- Job: dark trim along the right shoulder of a robotic mower's hood.
- Datum: ground under the rear axle; nose toward -y, right side toward -x, z up.
- It lies in a channel from x = -64.8 to -83.2 and y = 50.2 to -177.2. The channel's outer front corner is cut off, from about (-83, -156) to (-68, -177).
- Hood height on the centre line: 194 at y = 55, 203 at 20, 209.2 at -50 and -85, 207.8 at -120, 201 at -190. Across, it falls 3.5 at 130 from the centre, as a shallow arc.
- The channel's floor is 1 mm under that surface, in a 3.6 mm wall. It has three 4 mm holes at x = -74, y = 20, -60 and -140.
- The strip may stand up to 4 mm proud.
- Sun, rain and hands; no working load.
- 10,000 a year.

The strip has to follow a curved hood in full sun, so I mould it in ASA, which keeps its colour outdoors. It is 3.5 mm thick: 1 mm sits in the channel and 2.5 mm stands proud.

Length is the difficulty. Over 227 mm, a shrinkage scatter of 0.3 % is 0.7 mm between two mouldings. I make the strip 226 mm long, which leaves 0.7 mm at each end. Only the middle peg locates it lengthwise, at 3.8 mm in its 4 mm hole. The outer two are 3 mm across and can shift as the length varies.

The pegs reach 3.1 mm below the strip, through the 2.6 mm of wall left under the channel. They only locate; tape on the smooth underside holds the strip down.

The model, in CadQuery:

```python
"""Right strip."""

import math
import cadquery as cq

COVER_WALL = 3.6
HOOD_ROWS = [(90, 181), (55, 194), (20, 203), (-15, 207.5), (-50, 209.2), (-85, 209.2), (-120, 207.8), (-155, 205), (-190, 201),
             (-225, 196), (-260, 190), (-295, 183), (-330, 176), (-365, 167), (-400, 137)]  # y, height on the centre line
HOOD_CROWN = (130, 3.5)  # half width, drop
STRIP_PLAN = [(65, 50), (65, -177), (68, -177), (83, -156), (83, 50)]
STRIP_PROUD, STRIP_SUNK = 2.5, 1
STRIP_PEGS, PEG_D = [(74, 20), (74, -60), (74, -140)], 4  # they locate the taped strips
PEG_PLAYS, STRIP_END_PLAY = (1, 0.2, 1), 0.5  # the middle peg sets a strip lengthwise; its ends and outer pegs have room for the scatter of shrinkage


def roof(rows, crown, depth):
    """All that lies under a crowned roof, lowered by depth."""
    half, drop = crown
    wires = []
    for y, z in rows:
        section = (
            cq.Workplane("XZ", origin=(0, y, 0))
            .moveTo(-half, z - drop - depth)
            .threePointArc((0, z - depth), (half, z - drop - depth))
            .lineTo(half, 80)
            .lineTo(-half, 80)
            .close()
        )
        wires.append(section.val())
    return cq.Workplane(obj=cq.Solid.makeLoft(wires))


def hood_height(x, y):
    (y0, z0), (y1, z1) = next(pair for pair in zip(HOOD_ROWS, HOOD_ROWS[1:]) if pair[1][0] <= y)
    return z0 + (z1 - z0) * (y - y0) / (y1 - y0) - HOOD_CROWN[1] * (x / HOOD_CROWN[0]) ** 2


def strip_zone(end_play=0):
    points = [(x, y - math.copysign(end_play, y - STRIP_PEGS[1][1])) for x, y in STRIP_PLAN]
    return cq.Workplane("XY", origin=(0, 0, 170)).polyline(points).close().extrude(50)


def strip():
    trim = (
        roof(HOOD_ROWS, HOOD_CROWN, -STRIP_PROUD)
        .intersect(strip_zone(end_play=STRIP_END_PLAY))
        .cut(roof(HOOD_ROWS, HOOD_CROWN, STRIP_SUNK))
    )
    for (x, y), play in zip(STRIP_PEGS, PEG_PLAYS):
        tip = hood_height(x, y) - COVER_WALL - 0.5
        peg = cq.Workplane("XY", origin=(x, y, tip)).circle((PEG_D - play) / 2).extrude(hood_height(x, y) + 1 - tip)
        trim = trim.union(peg)
    return trim


result = strip().mirror("YZ")
```
